Welders need to set a tilting table back to an angle they used before. This scale turns with the table's pivot pin, past a fixed pointer on the outside of the pedestal.

- Sits on a hub 40 mm across, held by one central M8 button-head screw.
- The pointer's tip stands 51 mm from the pivot's centre, level with the scale, and must not be touched.
- Travel is 120 degrees; marks every 5 degrees, with 30-degree steps easy to pick out.
- Zero is set at assembly by turning the scale before the screw is tightened.
- Must stay legible after years of grinding dust and wiping.
- No load but its own weight.

With nothing to carry, the scale is a 2 mm disc of 5052 aluminium, cut and engraved by laser in one job. The marks are cut 0.3 deep, so wiping can't remove them as it would print.

A diameter of 100 leaves 1 mm to the pointer's tip, and spreads the 5-degree marks 4.3 mm apart near the rim, enough to judge half a step. Every sixth mark is 11 long instead of 6, which picks out the 30-degree steps.

The 72 marks run all the way round, and the twelve long ones look alike: without figures, nothing would show which of them meant level once the table is tilted, and an earlier angle couldn't be read off reliably. So the figures 0, 30, 60, 90 and 120 are engraved as deep as the marks, 5 mm high, just inside five neighbouring long marks. They rise clockwise as seen from outside, because the scale turns anticlockwise as the table tilts, and each stands upright when it reaches the pointer, to the right of the pivot. The disc can still be turned to bring the 0 to the pointer. A plain 9 mm hole takes the screw.

CAD program (CadQuery, mm):

```python
"""Dial."""

import math
import cadquery as cq

DIAL_D = 100
DIAL_T = 2
DIAL_TICKS = 72
FIGURE_END, FIGURE_STEP = DIAL_D / 2 - 13, 4  # the figures end 1 inside the long marks
CLEAR = {3: 3.4, 4: 4.5, 5: 5.5, 6: 6.6, 8: 9, 10: 11, 12: 13.5, 16: 17.5}


def polar(r, angle):
    return r * math.cos(math.radians(angle)), r * math.sin(math.radians(angle))


TICKS = [(360 * k / DIAL_TICKS, DIAL_D / 2 - (12 if k % 6 == 0 else 7), DIAL_D / 2 - 1) for k in range(DIAL_TICKS)]
FIGURES = [(180 - tilt, str(tilt)) for tilt in range(0, 121, 30)]  # clockwise as seen from outside, from the pointer at 180
# A digit is 3 wide and 5 high, of straight strokes: the centre, width and height of each
STROKES = {"a": (0, 2.25, 3, 0.5), "b": (1.25, 1.125, 0.5, 2.75), "c": (1.25, -1.125, 0.5, 2.75), "d": (0, -2.25, 3, 0.5),
           "e": (-1.25, -1.125, 0.5, 2.75), "f": (-1.25, 1.125, 0.5, 2.75), "g": (0, 0, 3, 0.5)}
DIGITS = {"0": "abcdef", "1": "bc", "2": "abdeg", "3": "abcdg", "6": "acdefg", "9": "abcdfg"}

marks = cq.Sketch()
for angle, inner, outer in TICKS:
    x, y = polar((inner + outer) / 2, angle)
    marks = marks.push([cq.Location((x, y, 0), (0, 0, 1), angle)]).rect(outer - inner, 0.3)
for angle, figure in FIGURES:  # they read outward, so each is upright at the pointer
    turn = cq.Location((0, 0, 0), (0, 0, 1), angle)
    for k, digit in enumerate(reversed(figure)):
        for x, y, width, height in [STROKES[stroke] for stroke in DIGITS[digit]]:
            place = turn * cq.Location((FIGURE_END - 1.5 - k * FIGURE_STEP + x, y, 0))
            marks = marks.push([place]).rect(width, height)
marks = marks.reset().clean()

engraving = cq.Workplane("XY", origin=(0, 0, DIAL_T)).placeSketch(marks).extrude(-0.3)

dial = (
    cq.Workplane("XY")
    .circle(DIAL_D / 2)
    .circle(CLEAR[8] / 2)
    .extrude(DIAL_T)
    .cut(engraving)
)

result = dial
```
